Each side cabinet of an air-shower booth turns its back to a building wall, and this part closes that back from the base, 35 mm above the ground, to the roof at 1985. It joins two corner columns whose edges, 460 either side of the middle, turn 20 mm into the cabinet, and its outer face has to lie flush with theirs. Between shelves at 620 and 1596 the blower's air presses on it with up to 580 Pa, where two stiffeners cross it at 948 and 1268; the booth is moved by pallet truck, so weight counts, and 600 walls are needed a year.

Nobody reaches this face once the booth stands, so it has no openings and no screws. What remains is a light, airtight skin with a sound joint to each column.

I laser-cut it from 1.2 mm stainless 304 and fold a 20 mm flange inward along each long side, 920 mm over the folds. Each flange lies back to back with the column's own 20 mm edge, so the seam is welded inside the cabinet and the outside stays flush. A lapped joint would stand one sheet proud. The height is 1950 mm, the full distance from base to roof.

The largest span under pressure is 1596 - 1268 = 328 mm. A strip of it sees at most 0.00058 x 328² / 8 = 7.8 N mm per mm of width, or 7.8 / 0.24 = 33 MPa, which 304 bears easily. Sheet of 2 mm would add about 12 kg a wall (1.86 m² x 0.8 mm) for no need.

CAD program (FreeCAD, mm):

```python
"""Outer wall, drawn lying on its outer face: Y runs up the booth and Z into the cabinet.

The origin is the middle of the outer face, 1010 mm above the ground.
"""

import FreeCAD as App
import Part
from FreeCAD import Vector

HEIGHT = 2100
SHEET = 1.2
FLANGE = 20
BASE_H = 35
ROOF_H = 115
ROOF_Z = HEIGHT - ROOF_H
OUTER_SEAM_Y = 460


def rounded_block(width, length, height, z, radius):
    """Block centred on the Z axis, standing at z, with its two long bottom edges rounded."""
    block = Part.makeBox(width, length, height, Vector(-width / 2, -length / 2, z))
    edges = [e for e in block.Edges
             if e.BoundBox.YLength > length / 2 and e.CenterOfMass.z < z + height / 2]
    return block.makeFillet(radius, edges)


def channel(width, depth, length, t=SHEET):
    """Sheet folded up along both long sides, with an inside bend radius of t."""
    outside = rounded_block(width, length, depth, 0, 2 * t)
    inside = rounded_block(width - 2 * t, length + 2, depth, t, t)
    return outside.cut(inside)


wall = channel(2 * OUTER_SEAM_Y, FLANGE, ROOF_Z - BASE_H)

result = wall
Part.show(result)
```
